- Opaque inner body of a cube toy, 50,000 a year. Datum: centre of the lens face, z rearward, y up.
- Screen: lens 36.8 mm square, 1 thick, on 0.2 tape; module 31.5 × 33.7 × 2.4, then 0.7 for foam. Two flexes run rearward.
- Main board: front at z 8.4; 1.4 screws at (-15, 9.5), (15, -9); 1.5 locating holes at (15.5, 7), (-15.5, -12); microphone at (-5.1, 18.5), sealed by a 3.6 soft tube.
- Battery tray and its lid, the carrier, whose back lies at z 27.7, from the rear: both notched 1.3 wide at y 10, clamped at z 25.3 by four 1.7 screws at (±16.4, ±16.4), whose tips reach z 19.7.
- Sleeve, from the front: bore 43.8 at z 2.7 to 44.5 at z 42.5; front opening 39.25; one 6 mm catch a side, face at z 1.46, tip 19.15 from centre.
- Rear cover begins at z 40.8; inside the body its four tongues, 41.3 across, reach z 38.3.
- Thumb load on the lens: 50 N.

Everything enters this body from the front or the rear, so I mould it in ABS as an open box that draws along z. Only the grooves for the sleeve's catches need slides, one a side.

The wall is 1.3 mm. Its outside follows the sleeve's taper 0.15 mm clear, and eight crush ribs near the rear rim, 0.04 mm oversize, take up that play.

In front, a ledge 1.2 mm deep carries lens and tape, so the thumb's 50 N goes straight into the body. The display's pocket has a 1.3 mm floor with a window 25 mm wide, through which the flexes can be latched. A 1.5 × 1 mm notch above the lens runs back as the microphone's duct to a recess that squeezes the soft tube by 0.2 mm.

Behind, four bosses with 1.35 mm pilots, 6.6 mm deep, are tied to the corners by ribs. Two more ribs guide the tray and the carrier. Two bosses and two tapered pins carry and locate the board.

The part in build123d (millimetres):

```python
"""Core."""

from math import cos, radians, tan
from build123d import *

SIZE = 47.5
CORNER = 8.5
DRAFT = 0.5
LEAD_IN = 0.3
MARGIN = 0.3  # outlasts three moulded sizes in a row
SLEEVE_L = 42.5
SLEEVE_WALL = 1.5
PLAY = 0.15
CATCH_W, CATCH_Z, CATCH_H, PRELOAD = 6, 1.5, 0.35, 0.04  # four catches on the lip, behind the rim of the bezel
CRUSH_X, CRUSH_W, CRUSH_L = 12, 0.6, 5  # eight ribs that centre the rear of the core in the sleeve
BEZEL, BEZEL_R = 39, 4.3
LENS, LENS_R, LENS_T, LENS_GAP = 36.8, 3.2, 1, 0.1
DISPLAY_W, DISPLAY_H, DISPLAY_T = 31.5, 33.7, 2.4  # 1.54 inch module with its touch sensor
DISPLAY_PLAY, FLEX_T, POCKET_R = 0.4, 0.2, 0.5  # only the lens is located; the flexes fold round the module's lower edge
TAPE_T = 0.2
CUSHION_GAP = 0.7
WINDOW_W, WINDOW_TOP = 25, 6.5  # in the floor of the display's pocket
CORE_L, CORE_WALL, CORE_ROUND, CORE_FRONT, FLOOR_BACK = 40.5, 1.3, 1.7, 2.9, 5.4
MIC_X, MIC_Y, NOTCH_W, NOTCH_H = -5.1, 18.5, 1.5, 1
BOOT_D = 3.6
BOOT_GRIP = 0.2
BOOT_SEAT = 5.4
GUIDE_Y, GUIDE_W, GUIDE_TIP = 10, 1, 19.3  # ribs that guide the cell tray and the carrier
CASE_PITCH = 32.8
CASE_SCREW_L = 14
CASE_PILOT = 1.35
CASE_BOSS = 3.6
BOARD_SCREW_L = 4
BOARD_PILOT = 1.1
BOARD_BOSS = 3.2
POST_FLOOR = 1.6
BOARD_T = 1
MAIN_Z = 8.4
MAIN_SCREWS, MAIN_PINS, DOWEL_D, DOWEL_HOLE = [(-15, 9.5), (15, -9)], [(15.5, 7), (-15.5, -12)], 1.3, 1.5
CARRIER_Z = 26.5
CARRIER_T = 1.2
TRAY_WALL = 1.2
SEAT_H = 4.4
BORE = SIZE - 2 * SLEEVE_WALL
LEDGE = LENS_T + TAPE_T
FLOOR = LENS_T + DISPLAY_T + CUSHION_GAP
POCKET_W, POCKET_L, POCKET_Y = DISPLAY_W + 2 * DISPLAY_PLAY, DISPLAY_H + 2 * DISPLAY_PLAY + FLEX_T, -FLEX_T / 2
CORE_IN = CORE_FRONT + CORE_WALL
TRAY_Z, CARRIER_BACK = CARRIER_Z - TRAY_WALL, CARRIER_Z + CARRIER_T
POST_Z = CARRIER_BACK + SEAT_H
CASE_SCREWS = [(x * CASE_PITCH / 2, y * CASE_PITCH / 2) for x in (-1, 1) for y in (-1, 1)]


def bore_at(z):
    """Width of the sleeve's bore, which opens toward the rear."""
    return BORE - 2 * (SLEEVE_L - z) * tan(radians(DRAFT))


def core_at(z):
    return bore_at(z) - 2 * PLAY


def room_at(z):
    return core_at(z) - 2 * CORE_WALL


def level(z):
    return Plane.XY.offset(z)


def square(size, z, radius=None):
    """A rounded square at z; without a radius its corners are concentric with those of the body."""
    with BuildSketch(level(z)) as outline:
        RectangleRounded(size, size, radius or CORNER - (SIZE - size) / 2)
    return outline.sketch


def discs(d, z, places=((0, 0),)):
    with BuildSketch(level(z)) as outline:
        with Locations(*places):
            Circle(d / 2)
    return outline.sketch


def lead_in(d, z, places, way):
    """Chamfers for the mouths of holes that run from z along +Z (way 1) or -Z (way -1)."""
    with BuildPart() as part:
        extrude(discs(d + 2 * LEAD_IN, z, places), way * LEAD_IN * 1.5, taper=45)
    return part.part


def all_round(part):
    """The same feature on the four sides of the case."""
    with BuildPart() as four:
        with PolarLocations(0, 4):
            add(part)
    return four.part


def catch_groove():
    """In the side of the bezel. The catch bears on its front wall and on its floor."""
    with BuildPart() as part:
        with Locations((BEZEL / 2 - CATCH_H + PRELOAD, 0, CATCH_Z)):
            Box(SIZE, CATCH_W + 2 * MARGIN, CORE_FRONT - CATCH_Z, align=(Align.MIN, Align.CENTER, Align.MIN))
    return part.part


def crush_ribs():
    """Two ribs on one side of the core, which wedge into the sleeve's tapered bore."""
    start, full = CORE_L - CRUSH_L, CORE_L - CRUSH_L / 2
    with BuildPart() as part:
        with BuildSketch(Plane.XZ.offset(-CRUSH_X), Plane.XZ.offset(CRUSH_X)):
            Polygon((core_at(start) / 2 - PLAY, start), (bore_at(full) / 2 + PRELOAD, full), (bore_at(CORE_L) / 2 + PRELOAD, CORE_L), (core_at(CORE_L) / 2 - PLAY, CORE_L), align=None)
        extrude(amount=CRUSH_W / 2, both=True)
    return part.part


def display_pocket(z):
    with BuildSketch(level(z)) as outline:
        with Locations((0, POCKET_Y)):
            RectangleRounded(POCKET_W, POCKET_L, POCKET_R)
    return outline.sketch


def window(z):
    """Through it the screen's flexes are latched from the front, and in it they lie folded."""
    bottom = POCKET_Y - POCKET_L / 2 + 0.2
    with BuildSketch(level(z)) as outline:
        with Locations((0, (WINDOW_TOP + bottom) / 2)):
            RectangleRounded(WINDOW_W, WINDOW_TOP - bottom, 1)
    return outline.sketch


def dowels(z, places, height):
    """Pins on shoulders that locate a board whose front lies at z."""
    with BuildPart() as part:
        extrude(discs(DOWEL_HOLE + 1, z - height, places), height, taper=DRAFT)
        extrude(discs(DOWEL_D, z, places), BOARD_T + 0.6, taper=4)
    return part.part


with BuildPart() as part:
    loft([square(core_at(z), z) for z in (CORE_FRONT, CORE_L)], ruled=True)
    fillet(part.faces().sort_by(Axis.Z)[0].edges(), CORE_ROUND)
    extrude(square(BEZEL, 0, BEZEL_R), CORE_FRONT, taper=-DRAFT)
    fillet(part.faces().sort_by(Axis.Z)[0].edges(), 0.2)
    loft([square(room_at(z), z) for z in (CORE_IN, CORE_L)], ruled=True, mode=Mode.SUBTRACT)
    chamfer(part.faces().sort_by(Axis.Z)[-1].inner_wires()[0].edges(), LEAD_IN)
    # back of the display pocket, and the seat of the microphone boot
    with BuildSketch(level(CORE_IN)):
        RectangleRounded(POCKET_W + 3.1, POCKET_L + 2, 0.4)
        with Locations(*CASE_SCREWS):
            Circle(CASE_BOSS / 2 + 0.4)
    extrude(amount=FLOOR_BACK - CORE_IN)
    with BuildSketch(level(CORE_IN)):
        with Locations((MIC_X, MIC_Y - 0.1)):
            RectangleRounded(BOOT_D + 2.2, BOOT_D + 2, 1)
    extrude(amount=BOOT_SEAT + 1 - CORE_IN)
    extrude(discs(BOOT_D - BOOT_GRIP, BOOT_SEAT, [(MIC_X, MIC_Y)]), 1, mode=Mode.SUBTRACT)
    add(lead_in(BOOT_D - BOOT_GRIP - 0.1, BOOT_SEAT + 1, [(MIC_X, MIC_Y)], -1), mode=Mode.SUBTRACT)
    # bosses for the case screws, each tied to its corner
    boss_l = TRAY_Z - FLOOR_BACK
    extrude(discs(CASE_BOSS + 2 * boss_l * tan(radians(DRAFT)), FLOOR_BACK, CASE_SCREWS), boss_l, taper=DRAFT)
    with BuildSketch(level(CORE_IN)):
        with PolarLocations(CASE_PITCH / 2 / cos(radians(45)) + 2.7, 4, 45):
            Rectangle(3, 1.2)
    extrude(amount=boss_l - 3, taper=DRAFT)
    extrude(discs(CASE_PILOT, TRAY_Z, CASE_SCREWS), POST_Z + POST_FLOOR - TRAY_Z - CASE_SCREW_L - 1, taper=DRAFT, mode=Mode.SUBTRACT)
    add(lead_in(CASE_PILOT, TRAY_Z, CASE_SCREWS, -1), mode=Mode.SUBTRACT)
    # guide ribs for the cell tray and the carrier
    with BuildSketch(level(CORE_IN)):
        with Locations(*[(side * (GUIDE_TIP + 0.8), GUIDE_Y) for side in (-1, 1)]):
            Rectangle(2, GUIDE_W + 0.4)
    extrude(amount=CARRIER_BACK + 1 - CORE_IN, taper=DRAFT)
    # bosses and pins for the main board
    extrude(discs(BOARD_BOSS, FLOOR_BACK, MAIN_SCREWS), MAIN_Z - FLOOR_BACK, taper=DRAFT)
    extrude(discs(BOARD_PILOT, MAIN_Z, MAIN_SCREWS), -(BOARD_SCREW_L - BOARD_T + 0.5), mode=Mode.SUBTRACT)
    add(lead_in(BOARD_PILOT, MAIN_Z, MAIN_SCREWS, -1), mode=Mode.SUBTRACT)
    add(dowels(MAIN_Z, MAIN_PINS, MAIN_Z - FLOOR_BACK))
    # pockets for lens and display
    extrude(square(LENS + 2 * LENS_GAP, 0, LENS_R + LENS_GAP), LEDGE, taper=DRAFT, mode=Mode.SUBTRACT)
    extrude(display_pocket(LEDGE), FLOOR - LEDGE, taper=DRAFT, mode=Mode.SUBTRACT)
    extrude(window(FLOOR), FLOOR_BACK - FLOOR, mode=Mode.SUBTRACT)
    # the notch above the lens runs on as the microphone's duct
    with BuildSketch():
        with Locations((MIC_X, MIC_Y)):
            RectangleRounded(NOTCH_W, NOTCH_H, 0.45)
    extrude(amount=BOOT_SEAT, mode=Mode.SUBTRACT)
    add(all_round(catch_groove()), mode=Mode.SUBTRACT)
    add(all_round(crush_ribs()))

result = part.part
```
